Cabinets drop onto four locating pins on top of a delivery robot, and each pin must present 6 mm diameter standing 5 mm above the plastic cover. The cover is 3 mm thick with a 7 mm hole and lies on a 2 mm steel deck, which has a 5 mm hole on the same axis and is open from below. In a hard stop one pin takes 125 N sideways; 1,600 pins are needed a year, and they must stay in place for the robot's life.

The side load decides the root. Taken at the very tip, 8 mm above the deck, 125 N gives 1,000 N mm. On a 4.9 mm spigot that is about 87 MPa, well inside mild steel's 235 MPa.

So the pin is S235, which also welds readily to a steel deck. It is turned from bar: body and spigot in one chucking, so that they share an axis, then parted off and faced.

The 6 mm body is 8 mm long, 3 mm to pass the cover and 5 mm to stand above it. Its shoulder sits on the deck and sets the height. The spigot has 0.1 mm of play in the hole and is 5 mm long, so 3 mm shows below the sheet for a weld that leaves the top clean. A 0.5 mm chamfer at the tip leads the cabinet on; one on the spigot helps it into the deck.

The part in build123d (millimetres):

```python
"""Top pin."""

from build123d import *

SKIN = 3
PIN_D, PIN_H = 6, 5
PIN_SEAT, PIN_SPIGOT, WELD_PLAY = 5, 5, 0.1
LEAD_IN = 0.5
SEATED = (Align.CENTER, Align.CENTER, Align.MIN)
HANGING = (Align.CENTER, Align.CENTER, Align.MAX)

with BuildPart() as pin:
    Cylinder(PIN_D / 2, SKIN + PIN_H, align=SEATED)
    Cylinder((PIN_SEAT - WELD_PLAY) / 2, PIN_SPIGOT, align=HANGING)
    chamfer(pin.edges().group_by(Axis.Z)[0] + pin.edges().group_by(Axis.Z)[-1], LEAD_IN)

result = pin.part
```
